Two profile rails of a small vertical lift need a common, flat seat that also holds the lift's two end plates 91 mm apart. Measured from the centre of the seat plane, the rails are 15 mm wide at x ±39.5, each with M4 screws 30 mm above and below centre; their blocks, 34 mm wide, pass 4.5 mm in front of the seats. Both end plates have holes for M5 screws at x ±22 and ±51, 6.5 mm behind the seats, and slip holes for 4 mm dowels at ±33 (chamber end) and ±37 (motor end). A cable clip and an earth strap need M4 threads on the rear. At the peak each rail brings a tilting moment of 32 N m. The air is dry and clean, and 300 plates are made a year.

Straight rails come from one set-up, so the seats, the datum shoulder and both end faces of this 6061-T6 plate are milled together. The plate is then anodised.

A 2 mm shoulder stands along each side, well under the blocks at 4.5. The left rail lies against its shoulder. The channel is 94.2 mm wide for rails that measure 94 over their outsides, so the right rail has 0.2 mm of slack and is set by gauge.

The seat is 13 mm thick, which leaves 4 mm of metal either side of the M5 threads in the ends. Both rails together bring 64 N m. Across a row of four 4 mm holes the section is 102 × 13² / 6 = 2,870 mm³, so the stress is about 22 MPa.

Dowels press into 3.98 mm holes. Their unlike spacing stops the plate from going in upside down. Four M4 threads go through at the rails' inner edges, and clip and strap use two of them. The anodised film insulates, so the strap needs a serrated washer between it and the plate, whose teeth cut through to bare metal; without it the frame is not safely earthed.

The model, in build123d:

```python
"""Back plate. Its y runs along the rails, and its z points to the front from the rail seats."""

from build123d import *

PITCH = {2: 0.4, 3: 0.5, 4: 0.7, 5: 0.8}
TAP_DRILL = {2: 1.6, 3: 2.5, 4: 3.3, 5: 4.2}
RUN_OUT = 3  # pitches of drilled hole under a blind thread
EDGE = 1  # chamfer on the plates
LEAD_IN = 0.3
DOWEL_PRESS = 3.98
DOWEL_DRILL, DOWEL_HOLE, DOWEL_RUN_OUT = 3.8, 6.5, 1
POST_L = 91
FRAME_W = 118
SEAT_Y, BACK_T = 16, 13  # thickness
SHOULDER_H, RAIL_SLACK = 2, 0.2  # the left rail lies against its shoulder, the right one is set by gauge
RAIL_X = 39.5
RAIL_W = 15
RAIL_PITCH = 60
RAIL_HOLES = [(x, y) for x in (-RAIL_X, RAIL_X) for y in (-RAIL_PITCH / 2, RAIL_PITCH / 2)]
SPARE_X = 31.5
SPARE_HOLES = [(x, y) for x in (-SPARE_X, SPARE_X) for y in (-RAIL_PITCH / 2, RAIL_PITCH / 2)]
BACK_Y = SEAT_Y + BACK_T / 2
BACK_SCREWS = [(x, BACK_Y) for x in (-51, -22, 22, 51)]
FLANGE_DOWELS, PLATE_DOWELS = ([(-x, BACK_Y), (x, BACK_Y)] for x in (33, 37))  # unlike, so that the datum shoulder can only lie on the left
BACK_THREAD = 13
UP = (Align.CENTER, Align.CENTER, Align.MIN)
DOWN = (Align.CENTER, Align.CENTER, Align.MAX)
FACE_FRONT = Rot(90, 0, 0)
FACE_REAR = Rot(-90, 0, 0)


def tapped(size, depth):
    """A blind thread with the drilled run-out under it."""
    Cylinder(size / 2, depth, align=DOWN, mode=Mode.SUBTRACT)
    Cylinder(TAP_DRILL[size] / 2, depth + RUN_OUT * PITCH[size], align=DOWN, mode=Mode.SUBTRACT)


def seat(d, depth, lead=LEAD_IN):
    """A bore with a lead-in chamfer."""
    Cylinder(d / 2, depth, align=DOWN, mode=Mode.SUBTRACT)
    Cone(d / 2, d / 2 + lead, lead, align=DOWN, mode=Mode.SUBTRACT)


def dowel_hole(d):
    """A blind reamed hole with the drilled run-out under it."""
    seat(d, DOWEL_HOLE)
    Cylinder(DOWEL_DRILL / 2, DOWEL_HOLE + DOWEL_RUN_OUT, align=DOWN, mode=Mode.SUBTRACT)


with BuildPart() as plate:
    with Locations((0, 0, SHOULDER_H)):
        Box(FRAME_W, POST_L, BACK_T + SHOULDER_H, align=DOWN)
    chamfer(plate.edges().filter_by(Axis.Y), EDGE)
    with Locations((RAIL_SLACK / 2, 0)):
        Box(2 * RAIL_X + RAIL_W + RAIL_SLACK, POST_L, SHOULDER_H, align=UP, mode=Mode.SUBTRACT)
    with Locations(RAIL_HOLES + SPARE_HOLES):
        Hole(4 / 2)
    for y, facing, dowels in ((POST_L / 2, FACE_REAR, PLATE_DOWELS), (-POST_L / 2, FACE_FRONT, FLANGE_DOWELS)):
        with Locations([Pos(x, y, -BACK_T / 2) * facing for x, _ in BACK_SCREWS]):
            tapped(5, BACK_THREAD)
        with Locations([Pos(x, y, -BACK_T / 2) * facing for x, _ in dowels]):
            dowel_hole(DOWEL_PRESS)

result = plate.part
```
